A robot's turret needs a stop that ends its swing in both directions. The stop stands down from the flat underside of the turret, 140 mm from the turning axis, and meets a 25 mm round rubber buffer on the fixed base. The buffer's centre lies 44 mm below that underside, and there is free room down to 80 mm all round, and down to 120 mm at the front of the base. Above the underside, the ductile iron turret has a boss 56 mm square and 48 mm deep that may be bored; its front can be reached with a key. The drive's peak torque presses 17.1 kN sideways, from either side. A runaway at full speed brings 390 J. That may spoil the stop but not the iron, and a fitter must then be able to replace it. 300 a year.

A round pin takes the load equally from both sides and needs only a bored socket. At 26 mm, 17.1 kN on a 44 mm lever gives 752 N m over 1,717 mm³, or 438 MPa. Quenched and tempered 42CrMo4 yields at about 750 in this size and bends before it breaks. With a little hardening it bends fully at about 53 kN, and that bending takes up the runaway's energy.

The pin stands out 54 mm, so the buffer meets it over almost its whole height. It sits 44 mm deep, which keeps the peak pressure on the iron near 150 MPa at 17.1 kN. A runaway's 53 kN raises that to about 465 MPa. Iron hemmed in round a pin bears about 1.5 times its yield, so the turret needs a grade that yields at 310 MPa or more in a boss this thick, such as EN-GJS-500-14 with 390. A softer one, such as EN-GJS-500-7 with 300, would be bruised at the socket's mouth. Its diameter is 0.04 mm under the socket's, so it slides in and a bent one can be changed. It is 98 mm long, so the turret is first turned until the pin stands at the front of the base, where there is room to draw it out. A groove 9 mm wide and 1 mm deep, halfway down the socket, takes an M8 set screw from the front. The screw only keeps the pin from dropping. The piece is turned from both ends out of bar, with a 1.5 mm lead-in at the buried end.

CAD program (CadQuery, mm):

```python
"""Dog."""

import cadquery as cq

PLAY = 0.04  # a pilot's clearance, taken off the spigot

DOG = (26, 54, 44)
DOG_GROOVE = (9, 1)


def dog_profile(dog):
    """It stands out toward +z."""
    (across, out, deep), (wide, notch) = dog, DOG_GROOVE
    r, ends = (across - PLAY) / 2, ((wide - deep) / 2, (-wide - deep) / 2)
    return [
        (0, out),
        (r - 1, out),
        (r, out - 1),
        (r, ends[0]),
        (across / 2 - notch, ends[0]),
        (across / 2 - notch, ends[1]),
        (r, ends[1]),
        (r, 1.5 - deep),
        (r - 1.5, -deep),
        (0, -deep),
    ]


result = cq.Workplane("XZ").polyline(dog_profile(DOG)).close().revolve(360, (0, 0), (0, 1))
```
